- The eye by which a crane lifts an underwater vehicle out of the sea.
- It joins the open front end of a level square steel tube, 38.1 mm outside with a 2.3 mm wall, that leads to the vehicle's frame. Datum: the tube's top face.
- A 1 t bow shackle hooks in: pin 11 mm, jaw 17 mm wide. Its pin goes in from behind.
- The float around it reaches 130 mm above the datum. Its well is 90 mm wide, and runs from 35 mm ahead of the tube's end to 80 mm behind it. The shackle's bow has to come clear of the float.
- Load: 2300 N straight up.
- Sea water and deck handling.
- 12 a year.

The lug has to bring 2300 N from a shackle above the float down to the end of a tube. I cut it from 9.53 mm plate in 316, which stands sea water and welds to the steel tube. That thickness leaves 7.5 mm of play in the shackle's jaw.

The eye is 20 mm, so an 11 mm pin enters easily, and its centre is 124 mm above the tube. The top, at 150 mm, stands 20 mm out of the float. At the eye about 53 mm of width is left: 2300 / (53 x 9.53) = 4.6 MPa.

The foot reaches 44 mm down and is 50 mm wide at its end, so it closes the tube and leaves at least about 6 mm beside and below it for a fillet weld. The pull then enters the tube's side walls directly. By the tube's top the plate has widened to 74 mm, which still clears the well by 8 mm a side. The top corners have a radius of 32 mm, so that the shackle can swing.

The part in CadQuery (millimetres):

```python
"""Lift lug. y runs up from the tube's top face."""

import cadquery as cq

DECK_Z = 360
LIFT_END_H = 44
LUG_W, LUG_FOOT, LUG_T, LUG_TOP, LUG_EYE = 74, 50, 9.53, 510, 20  # the eye takes a 1 t shackle

height = LUG_TOP - DECK_Z

result = (
    cq.Workplane("XY")
    .polyline(
        [
            (LUG_FOOT / 2, -LIFT_END_H),
            (LUG_W / 2, 0),
            (LUG_W / 2, height),
            (-LUG_W / 2, height),
            (-LUG_W / 2, 0),
            (-LUG_FOOT / 2, -LIFT_END_H),
        ]
    )
    .close()
    .extrude(LUG_T)
    .edges("|Z and (not <Y) and (not >Y)")
    .fillet(40)
    .edges("|Z and <Y")
    .fillet(3)
    .edges("|Z and >Y")
    .fillet(32)
    .faces(">Z")
    .workplane(origin=(0, height - 26, 0))
    .hole(LUG_EYE)
)
```
